- Job: stands on the bench and carries a SCARA robot's arm and, above it, the controller housing. 800 a year.
- Datum: shoulder axis x = y = 0, bench z = 0, rear +x; mm.
- Bench: M8 screws at (−11, ±75) and (127 or 143, ±75); 6 mm dowels (9, ±75). Plan limit 320 × 190.
- Shoulder plate, 166 wide, underside z = 203: M6 at (−70.4, ±22.9), (−43.5, ±59.9), (0, ±74), (86, ±74); 5 mm dowels (79, ±30). Below it hang a 107 mm round adapter and a 60 mm square motor, down to z = 100.
- Housing, underside z = 280: M6 at (116, ±22), (140, ±35); 5 mm dowels (178, ±56). Cables pass up at x = 156.
- The arm, 96 wide, swings ±132° from −x between z = 218 and 274, and up to 5° further in a crash.
- A floor plate with a drive closes the underside; a 107 × 115 mains panel closes the back.
- Loads: 178 N m peak about the axis; about 1.4 kN m in a crash.
- Dry workshop.

The base has to be a column, a cable duct and a bracket in one, with the arm swinging through its middle. That is a hollow shape with few flat faces, so I sand cast it in A356 round one core and mill the seats.

The column is 130 mm across with 5 mm walls, which leaves a 120 mm well for the 107 mm adapter. Above and behind it rises the neck. Its nose is 54 mm wide at x = 101 and widens toward the rear. At 132° the arm's edge passes it with almost 10 mm to spare, and touches only at about 137.6°.

The neck ends in a 12 mm flange with a 56 × 52 mm window for cables. Its screws go up from inside, so it needs no outer lugs. The foot is 245 × 170 × 11 mm. The hatch underneath is 184 × 90 mm, with a ledge 5 mm deep, so that the floor plate lies inside the foot. The back wall is 8 mm thick, as it holds the panel's threads.

CAD program (CadQuery, mm):

```python
"""Base."""

import cadquery as cq
from math import cos, radians, sin, tan

TOP = (0, 0, 1)
BOTTOM = (0, 0, -1)
REAR = (1, 0, 0)
PITCH = {3: 0.5, 4: 0.7, 5: 0.8, 6: 1, 8: 1.25}  # ISO 262 coarse threads
CLEAR = {3: 3.4, 4: 4.5, 5: 5.5, 6: 6.6, 8: 9}  # ISO 273 clearance holes
PRESS = 0.02
DRAFT = 1.1
CAST_FILLET = 3
SLOPE = tan(radians(DRAFT))


def polar(r, angle, x=0, y=0):
    return (x + r * cos(radians(angle)), y + r * sin(radians(angle)))


def both(*places):
    """Each place and its mirror image across the centre line."""
    return [(x, side * y) for x, y in places for side in (1, -1)]


def grid(xs, ys):
    return [(x, y) for x in xs for y in ys]


class Holes:
    """A pattern of like holes in one face."""

    def __init__(self, out, level, places, d, depth, kind="drilled", through=False):
        self.out = out  # the way out of that face
        self.level = level  # where the face lies on that axis
        self.places = places  # the two other coordinates, in the order x, y, z
        self.d = d
        self.depth = depth
        self.kind = kind  # or "tapped", "reamed"
        self.through = through

    @property
    def core(self):
        return self.d - PITCH[self.d]

    @property
    def drilled_depth(self):
        return self.depth + (3 * PITCH[self.d] if self.kind == "tapped" and not self.through else 0)

    def bores(self, d, depth):
        return (
            cq.Workplane("YZ" if self.out == REAR else "XY")
            .workplane(offset=self.level)
            .pushPoints(self.places)
            .circle(d / 2)
            .extrude(-sum(self.out) * depth)
        )


GEAR_SEAT_T = 12
DECK_Z, NECK_Z = 215, 280
BASE_R, COLUMN_R, LIP_Z, FLARE_Z = 83, 65, 191, 135
BASE_WALL, BASE_BACK_WALL, BASE_EDGE = 5, 8, 5
FOOT_T, FOOT_FRONT, FOOT_REAR, FOOT_HALF, FOOT_CORNER = 11, -66, 179, 85, 8
BACK_LOW, BACK_HIGH, STEP_LOW, STEP_HIGH, STEP_R = 178, 200, 163, 200, 20
SCOOP = [(25, 0), (25, 56), (12, 116), (-17, 159), (-50, 186)]  # the edge of the scoop in each side, as x, z
SCOOP_BLEND = 12
SEAM_X = 99
NECK_X = 101
NECK_NOSE = 27
NECK_SIDE = 162
NECK_BLEND = 10
SEAT_Z = DECK_Z - GEAR_SEAT_T
FLOOR_TOP, CEILING_Z, DECK_T, NECK_FLANGE_T = 12, 186, 8, 12
HATCH_X, HATCH_L, HATCH_W, HATCH_LEDGE, HATCH_DEPTH, HATCH_CORNER = 62, 184, 90, 12, 5, 20
NECK_WINDOW_X, NECK_WINDOW_L, NECK_WINDOW_W = 156, 56, 52
INLET_SEAT_X, INLET_Z, INLET_W, INLET_H, INLET_LEDGE = 175, 70, 108, 116, 11
BOLT_Y, BOLT_XS, BOLT_SEAT_R, BOLT_SEAT_DEPTH = 75, (-11, 127, 143), 9, 1.5
FOOT_BOLTS = Holes(BOTTOM, 0, grid(BOLT_XS, (-BOLT_Y, BOLT_Y)), CLEAR[8], FOOT_T, through=True)
FOOT_DOWELS = Holes(BOTTOM, 0, both((9, BOLT_Y)), 6, FOOT_T, "reamed", True)
HATCH_TAPS = Holes(BOTTOM, HATCH_DEPTH, both((-12, 51), (HATCH_X, 51), (136, 51)), 4, FLOOR_TOP - HATCH_DEPTH, "tapped", True)
PLATE_SCREW_R = 74
PLATE_SCREWS = both(polar(PLATE_SCREW_R, 162), polar(PLATE_SCREW_R, 126), (0, PLATE_SCREW_R), (86, PLATE_SCREW_R))
PLATE_DOWELS = both((79, 30))
SEAT_TAPS = Holes(TOP, SEAT_Z, PLATE_SCREWS, 6, 12, "tapped")
SEAT_DOWELS = Holes(TOP, SEAT_Z, PLATE_DOWELS, 5 - PRESS, 8, "reamed")
NECK_SCREWS, NECK_PINS = both((116, 22), (140, 35)), both((178, 56))
NECK_HOLES = Holes(TOP, NECK_Z, NECK_SCREWS, CLEAR[6], NECK_FLANGE_T, through=True)
NECK_DOWELS = Holes(TOP, NECK_Z, NECK_PINS, 5 - PRESS, NECK_FLANGE_T, "reamed", True)
INLET_SCREWS = grid((-48, 48), (INLET_Z - 50, INLET_Z + 50))
INLET_TAPS = Holes(REAR, INLET_SEAT_X, INLET_SCREWS, 4, INLET_SEAT_X - BACK_LOW + BASE_BACK_WALL + 1.5, "tapped", True)
PANEL_CORNER = 7


def add_holes(body, *patterns):
    """Cuts hole patterns in the body. Threads are plain, at their major diameter."""
    for holes in patterns:
        body = body.cut(holes.bores(holes.d, holes.depth))
        if holes.drilled_depth > holes.depth:
            body = body.cut(holes.bores(holes.core, holes.drilled_depth))
    return body


def rounded_box(plane, centre, width, height, radius, depth):
    return (
        cq.Workplane(plane)
        .center(*centre)
        .rect(width, height)
        .extrude(depth)
        .edges(cq.selectors.ParallelDirSelector(plane.zDir))
        .fillet(radius)
    )


def base_back(wall=0):
    """All that lies behind the stepped back of the base, on the +y side."""
    low, high = BACK_LOW - wall, BACK_HIGH - wall
    points = [(low, -1), (high + 50, -1), (high + 50, NECK_Z + 1), (high, NECK_Z + 1), (high, STEP_HIGH + wall / 3), (low, STEP_LOW + wall / 3)]
    side = cq.Face.makeFromWires(cq.Wire.makePolygon([cq.Vector(x, 0, z) for x, z in points], close=True))
    side = side.fillet2D(STEP_R, [v for v in side.Vertices() if 1 < v.Z < NECK_Z])
    return cq.Workplane(obj=cq.Solid.extrudeLinear(side, cq.Vector(-SLOPE, 1, 0) * (2 * BASE_R)))


def base_flank(wall, top):
    """The +y half of the body: round in front, leaning in toward the foot, and scooped back to the column."""
    r, column = BASE_R - wall, COLUMN_R - wall
    section = [(0, 0), (column + 0.5, 0), (r, LIP_Z), (r, top - r * SLOPE / 2), (0, top + r * SLOPE / 2)]
    front = cq.Workplane("YZ").polyline(section).close().revolve(90, (0, 0, 0), (0, 1, 0))
    rear = cq.Workplane("YZ").polyline(section).close().extrude(BACK_HIGH + 5)

    edge = [(x + wall + SCOOP_BLEND / 3, z) for x, z in SCOOP]
    outline = (
        cq.Workplane("XZ", origin=(0, r + 1, 0))
        .moveTo(*edge[0])
        .spline(edge[1:], includeCurrent=True)
        .lineTo(-2 * BASE_R, SCOOP[-1][1])
        .lineTo(-2 * BASE_R, 0)
        .close()
    )
    inward = cq.Vector(-SCOOP_BLEND, COLUMN_R - BASE_R, 0).normalized() * (2 * BASE_R)
    scoop = cq.Solid.extrudeLinear(cq.Face.makeFromWires(outline.val()), inward)
    return front.union(rear).cut(cq.Workplane(obj=scoop))


def neck_wedge(z, height, wall=0):
    """The +y half of the wedge that the inner arm swings past."""
    slant = wall * tan(radians(22.5))
    return (
        cq.Workplane("XY", origin=(0, 0, z))
        .polyline([
            (NECK_X + wall, 0),
            (BACK_HIGH + 5, 0),
            (BACK_HIGH + 5, BASE_R - wall),
            (NECK_SIDE + slant, BASE_R - wall),
            (NECK_X + wall + NECK_NOSE * SLOPE, NECK_NOSE - slant),
        ])
        .close()
        .extrude(height)
        .edges("|Z")
        .edges(cq.selectors.BoxSelector((0, 1, 0), (BACK_LOW, BASE_R + 1, NECK_Z)))
        .fillet(NECK_BLEND - wall)
    )


def is_back_corner(edge):
    box = edge.BoundingBox()
    return box.xmin > BACK_LOW - 5 and box.ymin > COLUMN_R and box.zlen > 1


def base_foot():
    foot = (
        cq.Workplane("YZ", origin=(FOOT_FRONT, 0, 0))
        .polyline([(0, 0), (FOOT_HALF, 0), (FOOT_HALF, FOOT_T - FOOT_HALF * SLOPE), (0, FOOT_T)])
        .close()
        .extrude(FOOT_REAR - FOOT_FRONT)
        .edges("|Z and >Y")
        .fillet(FOOT_CORNER)
    )
    seat = cq.Plane((0, 0, FOOT_T - BOLT_SEAT_DEPTH), (1, 0, 0), (0, SLOPE, 1))
    for first, last in ((BOLT_XS[0], BOLT_XS[0]), BOLT_XS[1:]):
        centre = ((first + last) / 2, BOLT_Y + BOLT_SEAT_R + 1)
        foot = foot.cut(rounded_box(seat, centre, last - first + 2 * BOLT_SEAT_R, 4 * BOLT_SEAT_R, BOLT_SEAT_R - 1, FOOT_T))
    return foot


def base_skin():
    column = (
        cq.Workplane("YZ")
        .moveTo(BASE_R - 0.5, SCOOP[-1][1])
        .lineTo(BASE_R - 0.5, LIP_Z)
        .lineTo(0, LIP_Z)
        .lineTo(0, 0)
        .lineTo(COLUMN_R, 0)
        .lineTo(COLUMN_R, FLARE_Z)
        .tangentArcPoint((BASE_R - 0.5, SCOOP[-1][1]), relative=False)
        .close()
        .revolve(90, (0, 0, 0), (0, 1, 0))
    )
    skin = (
        base_flank(0, DECK_Z)
        .union(column)
        .union(cq.Workplane("XY").box(SCOOP[0][0] + SCOOP_BLEND, COLUMN_R, LIP_Z, centered=False))
        .union(neck_wedge(DECK_Z - 2, NECK_Z - DECK_Z + 2))
        .cut(base_back())
    )
    skin = skin.edges().filter(is_back_corner).fillet(BASE_EDGE)
    gear_seat = cq.Workplane("XY", origin=(SEAM_X - 2 * BACK_HIGH, 0, SEAT_Z)).box(2 * BACK_HIGH, 2 * BASE_R, 2 * GEAR_SEAT_T, centered=False)
    return skin.union(base_foot()).cut(gear_seat).mirror("XZ", union=True)


def hatch(depth, grow=0):
    return rounded_box(cq.Plane.named("XY"), (HATCH_X, 0), HATCH_L + 2 * grow, HATCH_W + 2 * grow, HATCH_CORNER + grow, depth)


def neck_window(z, depth):
    return rounded_box(cq.Plane.named("XY", (0, 0, z)), (NECK_WINDOW_X, 0), NECK_WINDOW_L, NECK_WINDOW_W, 12, depth)


def inlet(x, depth, grow=0):
    return rounded_box(cq.Plane.named("YZ", (x, 0, 0)), (0, INLET_Z), INLET_W + 2 * grow, INLET_H + 2 * grow, PANEL_CORNER + max(grow, 0), depth)


def base_room():
    """What the core leaves free: body, motor well and neck."""
    column = COLUMN_R - BASE_WALL
    above_ceiling = cq.Workplane("XY", origin=(NECK_X + BASE_WALL - 2 * BACK_HIGH, 0, CEILING_Z)).box(2 * BACK_HIGH, 2 * BASE_R, NECK_Z, centered=False)
    room = (
        base_flank(BASE_WALL, DECK_Z - DECK_T)
        .cut(above_ceiling)
        .union(cq.Workplane("XY").box(SCOOP[0][0] + BASE_WALL + SCOOP_BLEND, column, CEILING_Z, centered=False))
        .union(neck_wedge(DECK_Z - DECK_T - 2, NECK_Z - NECK_FLANGE_T - DECK_Z + DECK_T + 2, BASE_WALL))
        .cut(base_back(BASE_BACK_WALL))
        .mirror("XZ", union=True)
        .union(cq.Workplane("XY").circle(column).extrude(SEAT_Z))
        .cut(cq.Workplane("XY").box(4 * BACK_HIGH, 4 * BASE_R, 2 * FLOOR_TOP))
    )

    def is_back(edge):
        centre = edge.Center()
        return BACK_LOW - BASE_BACK_WALL - BASE_EDGE <= centre.x <= BACK_HIGH and abs(centre.y) > column and edge.BoundingBox().zlen > 1

    def is_ceiling(edge):
        centre = edge.Center()
        return edge.geomType() == "LINE" and abs(centre.z - CEILING_Z) <= 0.1 and abs(centre.y) > COLUMN_R

    room = room.edges().filter(is_back).fillet(CAST_FILLET)
    edges = [*room.edges("<Z").vals(), *room.edges().filter(is_ceiling).vals(), *room.edges(">Z").vals()]
    return room.newObject(edges).fillet(CAST_FILLET - 1)


base = (
    base_skin()
    .cut(base_room())
    .cut(hatch(FLOOR_TOP))
    .cut(hatch(HATCH_DEPTH, HATCH_LEDGE))
    .cut(neck_window(NECK_Z, -NECK_FLANGE_T))
    .cut(inlet(BACK_LOW + 1, -2 * BASE_BACK_WALL, -INLET_LEDGE))
    .cut(inlet(INLET_SEAT_X, BASE_EDGE))
)
base = add_holes(base, FOOT_BOLTS, FOOT_DOWELS, HATCH_TAPS, SEAT_TAPS, SEAT_DOWELS, NECK_HOLES, NECK_DOWELS, INLET_TAPS)

result = base
```
